In a servo motor that runs near 100 C, the front bearing's outer ring, 62 mm outside and 50.4 mm inside, sits in an aluminium seat that loosens with heat; this piece must clamp the ring so that it neither turns nor slides back when the magnets pull the rotor into the stator. The ring stands 0.15 mm out of the face round it, which has four M4 threads on a 72 mm circle, 90 degrees apart. A 32 mm shaft collar turns through the middle, and the bearing's seal must stay free. Behind the ring there is 6 mm of room, screw heads included, but next to none beyond a radius of 43 mm, where the winding's insulation stands; 6,000 are needed a year.

A flat ring does the job, so it is stamped from 2.5 mm S355, tumbled and zinc plated; no machining is needed.

The bore is 53 mm. That covers 4.5 mm of the bearing's ring all round, yet stays clear of the seal inside 50.4 mm and far from the turning collar. The outside is 84 mm, which leaves about 3.8 mm of steel beyond each 4.5 mm screw hole and ends inside the 43 mm radius where room gets short.

Because the ring stands 0.15 mm proud, the plate touches it before the screwed face. Tightening the screws bends the plate slightly, so it keeps pressing as the aluminium grows. With low button heads, 2.2 mm high, plate and screws take 4.7 mm of the 6 mm available.

CAD program (FreeCAD, mm):

```python
"""Bearing keeper."""

import math
import FreeCAD as App
import Part
from FreeCAD import Vector

CLEARANCE = {4: 4.5}
KEEPER_CIRCLE = 72
KEEPER_D = 84
KEEPER_BORE = 53
KEEPER_T = 2.5


def polar(r, degrees):
    return r * math.cos(math.radians(degrees)), r * math.sin(math.radians(degrees))


KEEPER_SCREWS = [polar(KEEPER_CIRCLE / 2, 90 * k) for k in range(4)]

keeper = Part.makeCylinder(KEEPER_D / 2, KEEPER_T)
keeper = keeper.cut(Part.makeCylinder(KEEPER_BORE / 2, KEEPER_T))
for x, y in KEEPER_SCREWS:
    keeper = keeper.cut(Part.makeCylinder(CLEARANCE[4] / 2, KEEPER_T, Vector(x, y, 0)))

result = keeper
Part.show(result)
```
